Two of these keep a plastic spray tank seated while its robot moves; 40 are made a year. Each crosses the tank, 135 mm from its centre, and rests on two slotted rails at ±265 mm that take M6 screws. The rails' tops lie 45 mm above the tank, whose height varies by some millimetres from the mould. Bought levelling feet, 40 mm across with M8 studs, press on the tank's flat top, which reaches 150 mm to either side of the middle. Each foot is set to about 100 N. Normal braking does not lift the tank. A rare full-speed run into the end stops may push up with 400 N at each foot, and the part may be replaced after that. Spray liquid drips on it.

The part is a small beam with two adjustable feet, so the tank's height need not be exact. I cut it from 5 mm 5052 aluminium, 30 mm wide and 564 mm long.

The feet stand at ±125 mm, so their whole 40 mm discs rest on the flat of the tank. Each is 140 mm from its rail screw. At 100 N the moment is 14 N·m. Beside the foot's hole 21 mm of width remains, so the stress is 14,000 / 87.5 = 160 MPa, below the yield of about 190.

At 400 N it would be 640 MPa, so the bar bends for good in a hard crash. The brief allows that, and a new bar is one flat cut.

Two 9 mm holes take the feet's studs, with a nut on each face, and two 6.6 mm holes the rail screws.

The model, in FreeCAD:

```python
"""Hold bar."""

import FreeCAD as App
import Part
from FreeCAD import Vector

BOTH = (-1, 1)
CLEAR = {3: 3.4, 4: 4.5, 5: 5.5, 6: 6.6, 8: 9, 10: 11, 12: 13.5}
BAR = 40
SIDE_Y = 265
FACE_Y = SIDE_Y + BAR / 2
TANK_FLOOR_T = 5
TANK_PAD_Y = 125


def holes(d, centres):
    return [Part.makeCylinder(d / 2, TANK_FLOOR_T + 2, Vector(x, y, -1)) for x, y in centres]


width, length = 30, 2 * FACE_Y - 6
bar = Part.makeBox(width, length, TANK_FLOOR_T, Vector(-width / 2, -length / 2, 0))
corners = [e for e in bar.Edges if abs(e.CenterOfMass.z - TANK_FLOOR_T / 2) < 0.01]
bar = bar.makeFillet(4, corners)
bar = bar.cut(
    holes(CLEAR[6], [(0, s * SIDE_Y) for s in BOTH])
    + holes(CLEAR[8], [(0, s * TANK_PAD_Y) for s in BOTH])
)

result = bar
Part.show(result)
```
